- Job: carry a wiper gearbox on a frame tube, and hold one of the frame's three rubber mounts.
- Datum: the gearbox's output axis, z = 0 on the face its feet stand on, z towards the gearbox.
- Gearbox: three 11 mm feet, tapped M6, at 34 mm radius and 0, 135 and 225 degrees. A 24.5 mm boss passes through at the axis.
- Tube: steel, 22 mm, parallel to y at x = 78, z = 21, straight from y = -170 to 100.
- Rubber mount: 16 mm neck with a groove 2.5 mm wide, centred at (-62.5, -86, -22). Its seat slopes down 38 degrees, heading 190 degrees from +x.
- A crank turns below z = -9.4, within 61 mm of the axis.
- Load: up to 1600 N sideways, 54 mm below the face.
- Rain and salt.
- 200,000 a year.

The plate has to bridge three levels: gearbox face, tube and sloping mount. One pressing in S355 does it. At 2.5 mm the sheet fills the mount's groove directly.

The side load tilts the gearbox with 1600 x 0.054 = 86 N m, so the sheet needs depth. The gearbox seat stands in a recess 4 mm deep with sloped walls, and the edge beside the tube rises into a saddle. The saddle follows the tube at 11 mm radius for about 200 mm, which gives a long run for stitch welds. A leg bends down 38 degrees to the mount. Bare S355 would rust in rain and salt, so the plate is painted black after welding, seams included.

Inside radii are at least 2.5 mm, one thickness, so the steel draws without cracking. Holes are pierced after forming, so they stay true: three of 6.6 mm for M6, 10 mm in the recess, 16 mm for the mount, and 28 mm round the boss, with a 3 mm raised collar that stiffens its edge. The lowest face near the axis is at -6.5 mm, clear of the crank.

The model, in FreeCAD:

```python
"""Motor plate. The brief's datum lies at (GEAR_X, GEAR_Y, SEAT_Z) = (-53, 409, 96) here; the axes are parallel."""

from math import acos, atan2, cos, degrees, hypot, radians, sin, tan
import FreeCAD as App
import Part
from FreeCAD import Vector

GEAR_X, GEAR_Y, SEAT_Z = -53, 409, 96
DRAFT = 1.5
TUBE_D = 22
TUBE_X = 25
TUBE_Z = 117
PLATE_T, TRAY_DEPTH, TRAY_SLOPE, PLATE_BEND_R = 2.5, 4, 30, 2.5
PLATE_R = (PLATE_BEND_R + PLATE_T, PLATE_BEND_R)  # crests and hollows of the upper face
LEG_ROOT, LEG_HEADING, LEG_SLOPE, LEG_BEND_R, LEG_REACH = (-93, 327), 190, 38, 14, 29
RAMP_X, CRADLE_ANGLE = (6, 15), 30
PLATE_EDGE = [(-117, 321, 11), (-108, 290, -17), (-80, 307, 14), (3, 278, -14), (22, 276, 4), (28, 276, 4), (27, 470, 5), (-76, 441, 28), (-130, 376, -26), (-119, 332, 12)]
TRAY = [(-126, 322, 30), (-92, 294, -14), (-60, 321, 25), (-24, 321, 25), (-24, 445, 25), (-74, 439, 25), (-125, 383, -25)]  # its rim runs down the leg
SEAT = [(-91, 345, 7), (-26, 346, 8), (-19, 410, 10), (-76, 437, 13), (-119, 384, -30)]
COLLAR_D, COLLAR_H, BOSS_HOLE_D = 38, 3, 28
DRAIN_AT, DRAIN_D = (-48, 322), 10
TAB_AT, TAB_SIZE = (-5, 292), (10, 7)
GROMMET_NECK_D = 16
LEG_R = 34
LEG_ANGLES = (0, 135, 225)


def lean(height, angle=DRAFT):
    return abs(height) * tan(radians(angle))


def polar(radius, angle):
    return radius * cos(radians(angle)), radius * sin(radians(angle))


def belt(circles, grow=0, z=0):
    """A taut line round circles (x, y, r), anticlockwise; a negative r is a hollow corner."""
    wheels = [(x, y, r + grow) for x, y, r in circles]
    runs = []
    for (ax, ay, ra), (bx, by, rb) in zip(wheels, wheels[1:] + wheels[:1]):
        dx, dy = bx - ax, by - ay
        out = degrees(atan2(dy, dx) - acos((ra - rb) / hypot(dx, dy)))
        (px, py), (qx, qy) = polar(ra, out), polar(rb, out)
        runs.append((Vector(ax + px, ay + py, z), Vector(bx + qx, by + qy, z)))
    edges = []
    for (p, q), (start, _), (x, y, r) in zip(runs, runs[1:] + runs[:1], wheels[1:] + wheels[:1]):
        chord = (start - q).normalize()
        middle = Vector(x + r * chord.y, y - r * chord.x, z)
        edges.append(Part.LineSegment(p, q).toShape())
        edges.append(Part.Arc(q, middle, start).toShape())
    return Part.Wire(edges)


def drafted(circles, widest, *ends, angle=DRAFT, grow=0):
    """A body on that outline, which narrows by its draft from the level `widest` toward each end."""
    wires = [belt(circles, grow - lean(z - widest, angle), z) for z in sorted((widest, *ends))]
    return Part.makeLoft(wires, True, True)


def half_section(*points):
    """A profile of (radius, z) to revolve; a third number rounds that corner."""
    corners = [Vector(p[0], 0, p[1]) for p in points]
    bends = []
    for point, before, corner, after in zip(points, corners[-1:] + corners[:-1], corners, corners[1:] + corners[:1]):
        radius = point[2] if len(point) == 3 else 0
        back, ahead = (before - corner).normalize(), (after - corner).normalize()
        half = back.getAngle(ahead) / 2
        trim = radius / tan(half)
        middle = corner + (back + ahead).normalize() * (radius / sin(half) - radius)
        bends.append((radius, corner + back * trim, middle, corner + ahead * trim))
    edges = []
    for (radius, start, middle, end), following in zip(bends, bends[1:] + bends[:1]):
        if radius:
            edges.append(Part.Arc(start, middle, end).toShape())
        edges.append(Part.LineSegment(end, following[1]).toShape())
    return Part.Face(Part.Wire(edges))


def new_edges(body, *parts):
    """The edges of a body that none of the parts it was made from had."""
    old = Part.Compound([e for part in parts for e in part.Edges])
    return [e for e in body.Edges
            if old.distToShape(Part.Vertex(e.valueAt((e.FirstParameter + e.LastParameter) / 2)))[0] > 1e-3]


LEGS = [polar(LEG_R, a) for a in LEG_ANGLES]
LEG_FRAME = App.Placement(Vector(*LEG_ROOT, SEAT_Z - TRAY_DEPTH), App.Rotation(Vector(0, 0, 1), LEG_HEADING))
LEG_EYE = LEG_FRAME * App.Placement(Vector(0, 0, 0), App.Rotation(Vector(0, 1, 0), LEG_SLOPE)) * App.Placement(Vector(LEG_REACH, 0, 0), App.Rotation())


def under_leg(rise):
    """All that lies under the tray's floor and the leg's slope, raised by `rise`."""
    knee, reach = rise * tan(radians(LEG_SLOPE / 2)), 100
    side = half_section((-250, rise), (knee, rise, LEG_BEND_R + rise), (reach, rise - lean(reach - knee, LEG_SLOPE)), (reach, -90), (-250, -90))
    body = side.extrude(Vector(0, 400, 0)).translated(Vector(0, -250, 0))
    body.Placement = LEG_FRAME * body.Placement
    return body


def plate_die(sink):
    """All that lies under the plate's upper face (sink 0) or its lower face (sink PLATE_T)."""
    top, deep, side = SEAT_Z - sink, SEAT_Z - 42, sink * tan(radians(45 - TRAY_SLOPE / 2))
    crest, root = PLATE_R[0] - sink, PLATE_R[1] + sink
    ring = drafted(TRAY, top + 1, deep, angle=TRAY_SLOPE, grow=side + lean(1, TRAY_SLOPE)).cut(
        drafted(SEAT, deep - 1, top + 2, angle=TRAY_SLOPE, grow=lean(top - deep + 1, TRAY_SLOPE) - side))
    floor = under_leg(-sink)
    tray = ring.cut(floor)
    tray = tray.makeFillet(root, new_edges(tray, ring, floor))

    vee = TUBE_Z - TUBE_D / 2 / cos(radians(CRADLE_ANGLE))
    saddle = half_section((-20, 80), (60, 80), (60, vee + lean(60 - TUBE_X, CRADLE_ANGLE)), (TUBE_X, vee, TUBE_D / 2),
        (RAMP_X[1], vee + lean(TUBE_X - RAMP_X[1], CRADLE_ANGLE), PLATE_R[0]), (RAMP_X[0], SEAT_Z, PLATE_R[1]), (-20, SEAT_Z))
    if sink:
        saddle = saddle.makeOffset2D(-sink)

    rim = COLLAR_D / 2 - lean(sink, 22.5)
    collar = half_section((0, -1), (rim + 2 * COLLAR_H, -1), (rim + 2 * COLLAR_H, 0), (rim + COLLAR_H, 0, root), (rim, COLLAR_H, crest), (0, COLLAR_H))

    block = under_leg(TRAY_DEPTH - sink).fuse(saddle.extrude(Vector(0, 260, 0)).translated(Vector(0, 240, 0))).removeSplitter()
    die = block.cut(tray)
    die = die.makeFillet(crest, new_edges(die, block, tray))
    collar = collar.revolve(Vector(0, 0, 0), Vector(0, 0, 1), 360).translated(Vector(GEAR_X, GEAR_Y, top))
    return die.fuse(collar).removeSplitter()


def plate_outline():
    (x, y), (length, width) = TAB_AT, TAB_SIZE
    tab = Part.makeBox(length, width, TUBE_Z, Vector(x - length / 2, y - width / 2, 0))
    tab = tab.makeFillet(1.5, [e for e in tab.Edges if abs(e.tangentAt(e.FirstParameter).z) > 0.99])
    return Part.Face(belt(PLATE_EDGE)).extrude(Vector(0, 0, TUBE_Z)).fuse(tab).removeSplitter()


def plate_holes():
    screws = [(GEAR_X + x, GEAR_Y + y, 6.6) for x, y in LEGS]
    return [(GEAR_X, GEAR_Y, BOSS_HOLE_D), (*DRAIN_AT, DRAIN_D), *screws]


plate = plate_outline().common(plate_die(0)).cut(plate_die(PLATE_T))
for x, y, d in plate_holes():
    plate = plate.cut(Part.makeCylinder(d / 2, 30, Vector(x, y, SEAT_Z - 15)))
plate = plate.cut(Part.makeCylinder(GROMMET_NECK_D / 2, 4 * PLATE_T,
    LEG_EYE.multVec(Vector(0, 0, -2 * PLATE_T)), LEG_EYE.Rotation.multVec(Vector(0, 0, 1))))

result = plate
Part.show(result)
```
